- Carries the coils and the magnetic flux of a 600 W three-phase motor that drives a vacuum pump at 5,000 rpm.
- Rotor: six poles of 0.35 mWb each, so the field alternates at 250 Hz. Its magnets are 43.5 mm long and start level with the casing's shoulder.
- A fixed plastic can, 42 mm outside, stands between rotor and core and must not be touched.
- Aluminium casing: a round seat of 79.9 mm bore runs 61.5 mm forward from the shoulder. The core passes up to 2.3 N m into it. A set screw in its wall takes over when heat widens the seat.
- Winding: 270 turns a phase of 0.67 mm wire, laid by a needle as one coil round each tooth. The needle needs a 1.9 mm lane between coils.
- Runs in air; a switch on the winding trips at 130 °C.
- 300 a year.

At 250 Hz a solid core would heat up with eddy currents, so I stack 90 sheets of 0.5 mm electrical steel to 45 mm, which covers the magnets. The sheets are laser-cut, as 300 cores a year don't pay for a die, then bonded.

Nine teeth against six poles put neighbouring teeth 40° × 3 = 120° apart electrically. Each phase gets three teeth, with 90 turns on each.

A tooth carries 0.35 × sin 60° = 0.30 mWb. At 6 mm wide that is 0.30 mWb / (6 × 45 mm²) = 1.1 T. The ring behind the slots is 3.3 mm at its thinnest and carries half a pole's flux, about 1.2 T. Two coil sides fill 63 of a slot's 177 mm², which leaves room for insulation and needle. The slot mouths are 2.5 mm wide to let the needle in.

The bore of 42.5 mm clears the can by 0.25 mm all round. The outside is ground to 80 mm, 0.1 mm over the casing's seat, for a shrink fit.

The model, in CadQuery:

```python
"""Stator core."""

from math import cos, radians, sin
import cadquery as cq

STATOR_D = 80
STATOR_BORE = 42.5
STACK_L = 45
SLOTS, TOOTH_W, TOOTH_SPAN, SLOT_MOUTH, SLOT_R = 9, 6, (22.5, 34.5), 2.5, 0.5


def slot_outline():
    """The corners of the room between two teeth, about x."""
    half, flank = radians(180 / SLOTS), TOOTH_W / 2
    shoe, root = TOOTH_SPAN
    side = [(u * cos(half) + flank * sin(half), u * sin(half) - flank * cos(half)) for u in (root, shoe)]
    return [(root / cos(half), 0), *side, (shoe / cos(half), 0), *[(x, -y) for x, y in side[::-1]]]


# the mouth runs through the middle of the slot's inner side
mouth = cq.Workplane("XY").box(sum(TOOTH_SPAN) / 2, SLOT_MOUTH, STACK_L, centered=(False, True, False))
slot = (
    cq.Workplane("XY")
    .polyline(slot_outline())
    .close()
    .extrude(STACK_L)
    .edges("|Z")
    .fillet(SLOT_R)
    .union(mouth)
)

# A ring of teeth; the first slot is centred on -X.
core = cq.Workplane("XY").circle(STATOR_D / 2).circle(STATOR_BORE / 2).extrude(STACK_L)
for i in range(SLOTS):
    core = core.cut(slot.rotate((0, 0, 0), (0, 0, 1), 180 + i * 360 / SLOTS))

result = core
```
